The back of our dispenser needs a printed table that tells the user which dose each setting gives. It lies on a flat face under a clear lens and must be replaceable when the range of tips changes.

Heights are from the foot of the handle. Inside, the lens is 24 mm wide and runs from 135.2 to 181.8 mm, with a crowned top of about 58 mm radius and a rounded lower end. Two lugs on each side, at 155 to 160 and 173 to 178 mm, reach in to 11 mm from the centre line and hold the table down. They stand 0.5 mm off the flat face. Two small ledges, 4 to 5.2 mm from the centre line, carry its lower edge at 141.15 mm. A fingernail slot in the lens reaches up to 140.4 mm and must stay free.

No load; 15 to 40 °C. We need 20,000 a year.

A flat printed table is cheapest as film, cut on a steel-rule die. I take PET, 0.5 mm thick, to fill the space under the lugs so that the chart can't rattle.

It is 23.6 mm wide, which leaves 0.2 mm to the lens on each side and puts 0.8 mm of its edge under the lugs. The crown follows the lens and ends at 181.5 mm. The lower edge is an arc whose lowest point is at 140.8 mm, just above the nail slot, and it settles on the two ledges. All four corners have a 1.2 mm radius, so that the steel rule can be bent round them and no sharp corner catches during fitting.

The model, in FreeCAD:

```python
"""Chart, drawn flat: y runs up the handle from the chart's lowest point, 140.8 mm above the foot."""

import math

import FreeCAD as App
import Part
from FreeCAD import Vector

CAP_R = 58
CHART = (11.8, 181.5, 140.8, 6.5, 1.2)
CHART_T = 0.5


def shield(half, top, bottom, drop):
    """The outline of the chart, its corners still sharp."""
    shoulder = top - half ** 2 / CAP_R / 2
    crest = shoulder + CAP_R - math.sqrt(CAP_R ** 2 - half ** 2)
    chin_left = Vector(-half, bottom + drop, 0)
    chin_right = Vector(half, bottom + drop, 0)
    crown_left = Vector(-half, shoulder, 0)
    crown_right = Vector(half, shoulder, 0)
    chin = Part.Arc(chin_left, Vector(0, bottom, 0), chin_right)
    crown = Part.Arc(crown_right, Vector(0, crest, 0), crown_left)
    return Part.Face(Part.Wire([
        chin.toShape(),
        Part.LineSegment(chin_right, crown_right).toShape(),
        crown.toShape(),
        Part.LineSegment(crown_left, chin_left).toShape(),
    ]))


outline = shield(*CHART[:4]).translated(Vector(0, -CHART[2], 0))
chart = outline.extrude(Vector(0, 0, CHART_T))

# the four upright corner edges are the only ones centred at mid-thickness
corners = [e for e in chart.Edges if abs(e.CenterOfMass.z - CHART_T / 2) < 1e-4]
chart = chart.makeFillet(CHART[4], corners)

result = chart
Part.show(result)
```
